The second axis of an XY stage is a beam that overhangs to one side. It is held near one end by an upright plate on the first axis's carriage, and that plate is the job.
- Base plate below: 87 mm wide. M5 screws come up through it at y 0 and ±30 mm and enter 11.5 mm; two 4 mm dowels stand 6 mm proud at y ±38.5 mm. All lie on one line, 5 mm behind the front face.
- Beam: 37 mm high, its middle 39 mm above the base plate. Its flat back has a T-slot along the middle for M5 nuts.
- The beam comes off for service and must go back level without measuring.
- Loads from the beam: 8.3 N m in its vertical plane and 11.6 N m sideways.
- Quantity: 400 a year.

Going back level is the main demand, so the beam sits in a shallow rebate across the front, 1 mm deep. It is held down on the lower flank, 20.5 mm above the base, while its screws are tightened. The rebate is 37.4 mm high, which leaves 0.4 mm above the beam so that it drops in easily.

Three M5 screws from behind, 30 mm apart, pull it against the rebate's floor. The sideways load pries the beam about the plate's edge: 11.6 N m over 73.5 mm is 158 N on the furthest screw, which is little for an M5. As the rebate has play, friction holds the 8.3 N m; at a coefficient of 0.15 that takes 8.3 / (0.06 x 0.15) = 920 N from each outer screw.

The plate is 87 x 60 x 10 mm. Ten millimetres leaves 2.5 mm on each side of the M5 threads in the lower edge; they are 13.5 mm deep for 11.5 mm of screw. Two dowel holes beside them place the plate.

It is milled from 6061-T6 flat bar, with both flanks finished from one zero.

The model, in CadQuery:

```python
"""Bracket upright. Its front lies on x = 0 and its lower edge on z = 0, the top of the base plate. The beam rests on the lower flank of the rebate."""

import cadquery as cq

TAP_DRILL = {3: 2.5, 4: 3.3, 5: 4.2}
CLEARANCE = {3: 3.4, 4: 4.5, 5: 5.5}
DRILL_POINT = 0.3  # height of a 118 degree point, in diameters
RAIL_W = 37
BRACKET_W = 87
BRACKET_T = 10
SINK_W = 9
SINK_DEPTH = 5.5
UPRIGHT_H = 60
UPRIGHT_R = 6
REBATE = 1
REBATE_W = RAIL_W + 0.4
ARM_Z = 49  # the beam's middle, from the underside of the base plate, which is BRACKET_T thick too
BRACKET_PITCH = 30
DOWEL_Y = 38.5
DOWEL_D = 4
DOWEL_FREE = DOWEL_D + 0.02
UPRIGHT_THREAD, UPRIGHT_DRILL, DOWEL_DEPTH = 13.5, 16, 7


def turned(outline):
    """A solid of revolution about z from points (radius, z)."""
    return cq.Workplane("XZ").polyline(outline).close().revolve(360, (0, 0), (0, 1))


def drilled(d, depth):
    """A blind hole from z = 0 up, with the drill's point."""
    return turned([(0, 0), (d / 2, 0), (d / 2, depth), (0, depth + DRILL_POINT * d)])


def tapped(m, thread, depth):
    """A blind tapped hole from z = 0 up."""
    r = TAP_DRILL[m] / 2
    return turned([(0, 0), (m / 2, 0), (m / 2, thread), (r, thread), (r, depth), (0, depth + 2 * DRILL_POINT * r)])


BRACKET_SCREWS = (-BRACKET_PITCH, 0, BRACKET_PITCH)
DOWELS = (DOWEL_Y, -DOWEL_Y)

middle = ARM_Z - BRACKET_T
rebate = cq.Workplane("XY", origin=(0, 0, middle - RAIL_W / 2)).box(
    2 * REBATE, BRACKET_W, REBATE_W, centered=(True, True, False)
)
upright = (
    cq.Workplane("XY")
    .box(BRACKET_T, BRACKET_W, UPRIGHT_H, centered=(False, True, False))
    .edges("|X and >Z")
    .fillet(UPRIGHT_R)
    .cut(rebate)
    .copyWorkplane(cq.Workplane("YZ", origin=(BRACKET_T, 0, middle)))
    .pushPoints([(y, 0) for y in BRACKET_SCREWS])
    .cboreHole(CLEARANCE[5], SINK_W, SINK_DEPTH - REBATE)
)
for y in BRACKET_SCREWS:
    upright = upright.cut(tapped(5, UPRIGHT_THREAD, UPRIGHT_DRILL).translate((BRACKET_T / 2, y, 0)))
for y in DOWELS:
    upright = upright.cut(drilled(DOWEL_FREE, DOWEL_DEPTH).translate((BRACKET_T / 2, y, 0)))

result = upright
```
